Design the reaction vessel of a PCR plate; 192 million are needed a year. It holds 250 µL under a closed cap and passes heat fast through 30 cycles of 55 to 95 °C. Take z = 0 on its axis at the top of the 2 mm polycarbonate deck that carries it. The deck's hole is 6.3 mm across at the top and 6.37 mm below, with four 20° notches on the diagonals of its lower edge, 7 mm across at z = -2 and running out at z = -1.4. The next vessels are 9 mm away.

The lower end seats in a metal cavity, 17° included, 5.8 mm wide at z = -9.5 and 11 mm deep. Cap plugs need a 5.5 mm bore and enter 2.5 mm; film must also seal on top. Overall height is 20 to 21 mm. A lid at 105 °C presses with 3.1 N. Caps push with 30 N while the cavity supports the vessel, and pull with 15 N.

Heat sets the wall and the cavity sets the outside: a 17° cone, 10.3 mm long, with a 0.25 mm wall. A 30 N cap then causes about 18 MPa of hoop stress without friction, against a cold yield near 27 MPa; buckling is to be tested.

Medical polypropylene does not weld to polycarbonate, so the well is injection moulded through the deck's hole and locked by shape. A 7.4 mm rim and a 7.2 mm collar trap the deck. The neck shrinks about 0.05 mm away from the hole, so four keys fill the notches. Their flanks point at the axis, so shrinkage leaves it centred.

The barrel thickens to 0.42 mm at the collar to ease the flow into the head. The rim stands 0.5 mm high with a flat land for film, and flares to 6.1 mm to lead the plug in. The 0.8 mm floor takes the gate, whose mark sits in a 0.15 mm dimple. About 287 µL fits below the plug.

The part in build123d (millimetres):

```python
"""Well. One well. The origin is on its axis, where the rim bears on the deck."""

from math import cos, radians, tan
from build123d import *

HEIGHT = 20.2  # tips to rims
DECK = 2
DRAFT = 1  # on the neck and its seat, the deck's hole
SEAT_D = 6.3  # under each rim
COLLAR_D, COLLAR_HEIGHT = 7.2, 0.4  # locks the well under the deck
COLLAR_R = 0.2  # between collar and barrel
KEYS, KEY_ARC = 4, 20  # on the collar, in notches of the seat
KEY_D, KEY_HEIGHT = 7, 0.6
RIM_D, RIM_HEIGHT = 7.4, 0.5
RIM_R = 0.2
FLANGE_DRAFT = 5  # on rim and collar
MOUTH_D = 5.5  # takes the plugs of 0.2 mL cap strips
LEAD_IN_D, LEAD_IN_DEPTH = 6.1, 0.5
BORE_DRAFT = 0.5
WELL_WALL = 0.25  # in the cone; the barrel thickens evenly from there to the neck
CONE_ANGLE = 17  # included; seats in a 0.2 mL cycler block
TIP_R = 0.9
TIP_FLAT_D = 1.2  # the ring that the plate stands on
FLOOR, FLOOR_R = 0.8, 1  # thick, to take the gate
DIMPLE_D, DIMPLE_DEPTH = 0.9, 0.15  # sinks the gate mark into the tip
DECK_Z = HEIGHT - RIM_HEIGHT
CONE_SLOPE, BORE_SLOPE = tan(radians(CONE_ANGLE / 2)), tan(radians(BORE_DRAFT))
CONE_R = TIP_FLAT_D / 2 + TIP_R * tan(radians(45 - CONE_ANGLE / 4))  # where the cone would meet the tip's plane
CONE_HEIGHT = (MOUTH_D / 2 + WELL_WALL - CONE_R - HEIGHT * BORE_SLOPE) / (CONE_SLOPE - BORE_SLOPE)
PIN_TAPER = DECK * tan(radians(DRAFT))  # neck and seat widen downward


def keys():
    """The wedges that key a well to its seat. Their flanks point at the axis, so they stay in touch
    as the neck shrinks or warms, and keep the well centred and from turning."""
    with BuildPart() as key:
        with BuildSketch(Plane.XZ):
            Polygon((SEAT_D / 2, -DECK), (KEY_D / 2, -DECK), (SEAT_D / 2, KEY_HEIGHT - DECK), align=None)
        revolve(axis=Axis.Z, revolution_arc=KEY_ARC)
    # On the diagonals, where the deck is widest between seats
    return [place * key.part for place in PolarLocations(0, KEYS, 45 - KEY_ARC / 2)]


flange = tan(radians(FLANGE_DRAFT))
wall = WELL_WALL / cos(radians(CONE_ANGLE / 2))  # across the axis
tip_z, collar_z = -DECK_Z, -DECK - COLLAR_HEIGHT
dimple_z, floor_z = tip_z + DIMPLE_DEPTH, tip_z + FLOOR
knee_r, knee_z = CONE_R + CONE_HEIGHT * CONE_SLOPE, tip_z + CONE_HEIGHT
tip = (CONE_R, tip_z)
shoulder = (SEAT_D / 2, collar_z)
rim = (RIM_D / 2 - RIM_HEIGHT * flange, RIM_HEIGHT)
floor = (CONE_R + FLOOR * CONE_SLOPE - wall, floor_z)

with BuildPart() as well:
    with BuildSketch(Plane.XZ) as section:
        with BuildLine():
            Polyline(
                (0, dimple_z), (DIMPLE_D / 2 - DIMPLE_DEPTH, dimple_z), (DIMPLE_D / 2, tip_z),  # dimple
                tip, (knee_r, knee_z), shoulder,  # cone and barrel
                (COLLAR_D / 2 - COLLAR_HEIGHT * flange, collar_z), (COLLAR_D / 2, -DECK),  # collar
                (SEAT_D / 2 + PIN_TAPER, -DECK), (SEAT_D / 2, 0),  # neck
                (RIM_D / 2, 0), rim,
                (LEAD_IN_D / 2, RIM_HEIGHT), (MOUTH_D / 2, RIM_HEIGHT - LEAD_IN_DEPTH),  # mouth
                (knee_r - wall, knee_z), floor, (0, floor_z),  # inside
                close=True,
            )
        make_face()
        for corner, radius in (tip, TIP_R), (shoulder, COLLAR_R), (rim, RIM_R), (floor, FLOOR_R):
            fillet(section.vertices().sort_by_distance(corner)[0], radius)
    revolve(axis=Axis.Z)
    add(keys())

result = well.part
```
